Design the collar that marks the foot of an emergency stop button on the rear of a tracked robot, so that people find the button at once and can still pull it out to reset it. The button has an M16 shank with 10 mm of thread, which also passes a 3 mm panel and a 2.5 mm nut; above its seat come a 20 mm body, then a 40 mm mushroom head from 11 to 20 mm. The button's axis is 25 mm above the panel's lower edge, and the tracks beside it shield only what stays within 24 mm of the panel's face, where the belts end between their rows of studs. It lives outdoors and takes blows from a palm; the yearly need is 25.

Fingers must get under the head, so the collar stays low: a shallow dish 6 mm high. Its floor is 2 mm thick and lies between button and panel. That lifts the head's underside to 13 mm, which leaves 7 mm above the rim for fingertips. The head's top comes to 22 mm, 2 mm inside the tracks' shelter. The thread has 10 - 3 - 2.5 = 4.5 mm to spare for the floor, so the nut still engages fully.

The outside is 48 mm: it shows all round the 40 mm head, and ends 1 mm above the panel's lower edge. The wall is 2 mm, and the bore of 16.2 mm passes the shank.

It is round throughout, so I turn it from 6061 bar, tumble it and paint it yellow. The rims have 0.5 mm chamfers for the hands that grip there.

CAD program (CadQuery, mm):

```python
"""Stop guard."""

import cadquery as cq

LEAD_IN = 0.5
PANEL_HOLE = 16.2
STOP_GUARD_D, STOP_GUARD_H, STOP_GUARD_T = 48, 6, 2  # a low yellow collar round the button's foot

guard = (
    cq.Workplane("XY")
    .circle(STOP_GUARD_D / 2)
    .extrude(STOP_GUARD_H)
    .faces(">Z")
    .workplane()
    .circle(STOP_GUARD_D / 2 - STOP_GUARD_T)
    .cutBlind(-(STOP_GUARD_H - STOP_GUARD_T))
    .faces("<Z or >Z")
    .edges()
    .chamfer(LEAD_IN)
    .faces(">Z")
    .workplane()
    .hole(PANEL_HOLE)
)

result = guard
```
